Two sensors ride on a robot arm's tube, on a bracket that forms one half of a clamp. Please design the other half.

The tube is aluminium, 60 mm outside with a 2.5 mm wall, and may not be drilled. Put the origin on its axis. The bracket's clamping faces lie at x = 0.5 and reach out to y = ±44. The bracket is 40 mm wide along the tube, and has four M4 threads at y = ±38.5, 11 mm either side of its middle.

Bracket and sensors weigh about 2.5 kg, centred some 70 mm off the tube's axis. They must not turn on the tube in any pose, nor when the arm stops hard. The clamp works outdoors in salt air and is loosened to aim the sensors. Quantity: 20 a year.

The sensors' weight turns the clamp with 2.5 × 9.81 × 0.07 = 1.7 N m. Four M4 screws at only 1 kN each press both halves on with 4 kN. At a friction of 0.1 they hold 2 × 4,000 × 0.1 × 0.03 = 24 N m, which leaves plenty for hard stops without crushing the tube.

The strap is milled from 6061-T6 plate as one 40 mm wide profile, then drilled across. A 4 mm band wraps the tube and runs into ears 8.5 mm thick through 6.5 mm fillets. Its faces end 0.5 mm short of the centre line. With the bracket's own 0.5 mm that leaves a 1 mm gap, so the screws close on the tube and not on the ears.

A cut 0.5 mm deep gives each screw head a flat seat and clears the fillet beside it.

CAD program (FreeCAD, mm):

```python
"""Clamp strap."""

import math

import FreeCAD as App
import Part
from FreeCAD import Vector

CLEAR = {3: 3.4, 4: 4.5, 5: 5.5, 6: 6.6, 8: 9}
COUNTERBORE = {3: 6, 4: 8, 5: 10, 6: 11}
TUBE_D = 60
CLAMP_W = 40
CLAMP_EAR = 44

X = Vector(1, 0, 0)


def deeper(places, depth):
    return [place + X * depth for place in places]


def corners(width, length):
    return [(x * width / 2, y * length / 2) for x in (-1, 1) for y in (-1, 1)]


def counterbore(body, places, m, depth, sunk):
    """Cut counterbored holes that run along +X from the places."""
    tools = []
    for place in places:
        tools.append(Part.makeCylinder(COUNTERBORE[m] / 2, sunk + 0.5, place - X * 0.5, X))
        tools.append(Part.makeCylinder(CLEAR[m] / 2, depth, place, X))
    return body.cut(tools)


CLAMP_SCREWS = [Vector(-9, y, z) for y, z in corners(2 * CLAMP_EAR - 11, 22)]

inner = TUBE_D / 2
outer = TUBE_D / 2 + 4
ear_x = -9
split_x = -0.5
fillet = 6.5
z0 = -CLAMP_W / 2

# The fillet between the ear and the outer arc
cx = ear_x - fillet
cy = math.sqrt((outer + fillet) ** 2 - cx ** 2)
on_ring = (cx * outer / (outer + fillet), cy * outer / (outer + fillet))
middle = math.atan2(-cy, -cx) / 2
on_fillet = (cx + fillet * math.cos(middle), cy + fillet * math.sin(middle))
inner_y = math.sqrt(inner ** 2 - split_x ** 2)


def upper(x, y):
    return Vector(x, y, z0)


def lower(x, y):
    return Vector(x, -y, z0)


def ear(side):
    """The edges of one ear, from the inner arc to the outer arc."""
    return [
        Part.LineSegment(side(split_x, inner_y), side(split_x, CLAMP_EAR)).toShape(),
        Part.LineSegment(side(split_x, CLAMP_EAR), side(ear_x, CLAMP_EAR)).toShape(),
        Part.LineSegment(side(ear_x, CLAMP_EAR), side(ear_x, cy)).toShape(),
        Part.Arc(side(ear_x, cy), side(*on_fillet), side(*on_ring)).toShape(),
    ]


inner_arc = Part.Arc(lower(split_x, inner_y), Vector(-inner, 0, z0), upper(split_x, inner_y)).toShape()
outer_arc = Part.Arc(upper(*on_ring), Vector(-outer, 0, z0), lower(*on_ring)).toShape()

outline = Part.Face(Part.Wire([inner_arc] + ear(upper) + [outer_arc] + ear(lower)[::-1]))
strap = outline.extrude(Vector(0, 0, CLAMP_W))
strap = counterbore(strap, deeper(CLAMP_SCREWS, -3), 4, 12, 3.5)

result = strap
Part.show(result)
```
